This is the visible top face of a round floor robot, and the first thing a buyer sees out of the box. Positions are from the robot's centre.

- It lies in a round recess 2.5 mm deep and finishes flush with the rim. The rear half of the rim has a radius of 162.3 mm; the front bumper's edge forms the front half.
- A fixed turret collar, 75.2 mm across, rises through it at the centre.
- A round key, 32 mm across, sits 119 mm ahead of the centre and rocks 3 degrees each way. Its two 3 mm trunnions reach 20.5 mm to the left and right of its middle, in notches that are open at the deck's top. Foam pushes the key up, and only this part holds it down.
- The deck below has a round 3.2 mm hole 50 mm behind the centre, and a 3.2 × 5 mm slot, long way fore and aft, 146 mm ahead. The deck is 2.4 mm thick.
- When struck, the front bumper's edge comes within 162.2 mm of the centre.
- No fixing may show. It is wiped with damp cloths and pressed by hands.
- 100,000 a year.

A glossy face with no visible fixing suggests a polished injection moulding in PC, held to the deck by double-sided tape. The deck backs almost all of it, so it needs no ribs that could show as sink marks.

The disc has a radius of 162 mm. That leaves 0.3 mm in the recess and 0.2 mm to the bumper at full stroke. It is 2.4 mm thick, which with 0.1 mm tape fills the recess and finishes flush; at 2.5 mm it would stand 0.1 mm proud. The upper outer edge is rounded by 0.6 mm.

The collar's hole is 75.6 mm and the key's is 32.8 mm, which leaves the key 0.4 mm all round to rock in. The panel laps each of the key's trunnions by 4.1 mm and so keeps the key in. The tape is cut away over their notches, or it would stick them fast.

Two 3 mm pins, 2 mm long, locate the panel before the tape grips. One fits the round hole. The other fits the slot, which takes up tolerance and heat growth over the 196 mm between them. The plastic enters through the end of the rear pin, so the gate mark stays hidden. The front pin is far from the gate; if it were solid, it would be thicker than the panel and show as a sink mark in the polished face. It is therefore cored with a 1.5 mm hole, 2 mm deep from its end, which leaves a 0.75 mm wall.

The plastic parts round the collar's and the key's holes and meets again ahead of each, which in an ordinary mould leaves weld lines on the face. The mould's polished side must therefore be heated to about 140 °C while it fills and then cooled, as is usual for glossy covers.

CAD program (OpenSCAD, mm):

```openscad
// Top panel.

$fn = 96;

THIN = 2.0;
PANEL_R = 162;  // with 0.1 tape it fills the 2.5 recess
PANEL_T = 2.4;
PANEL_FILLET = 0.6;
PANEL_PINS = [[0, 50], [0, -146]];
COLLAR_R = 37.6;
KEY_Y = -119;
KEY_D = 32;
eps = 0.01;

module disc_blank() {
    rotate_extrude($fn = 360)
        polygon(concat(
            [[0, 0], [PANEL_R, 0]],
            [for (a = [0:6:90])
                [PANEL_R - PANEL_FILLET + PANEL_FILLET * cos(a),
                 PANEL_T - PANEL_FILLET + PANEL_FILLET * sin(a)]],
            [[0, PANEL_T]]
        ));
}

module openings() {
    translate([0, 0, -eps])
        linear_extrude(PANEL_T + 2 * eps) {
            circle(d = 2 * COLLAR_R + 0.4, $fn = 360);
            translate([0, KEY_Y])
                circle(d = KEY_D + 0.8, $fn = 180);
        }
}

module panel() {
    difference() {
        union() {
            disc_blank();

            // locating pins
            for (p = PANEL_PINS)
                translate([p[0], p[1], -THIN])
                    cylinder(d = 3, h = THIN + 0.5);
        }

        openings();

        // cores the front pin, against a sink mark
        translate([PANEL_PINS[1][0], PANEL_PINS[1][1], -THIN - eps])
            cylinder(d = 1.5, h = THIN + eps);
    }
}

panel();
```
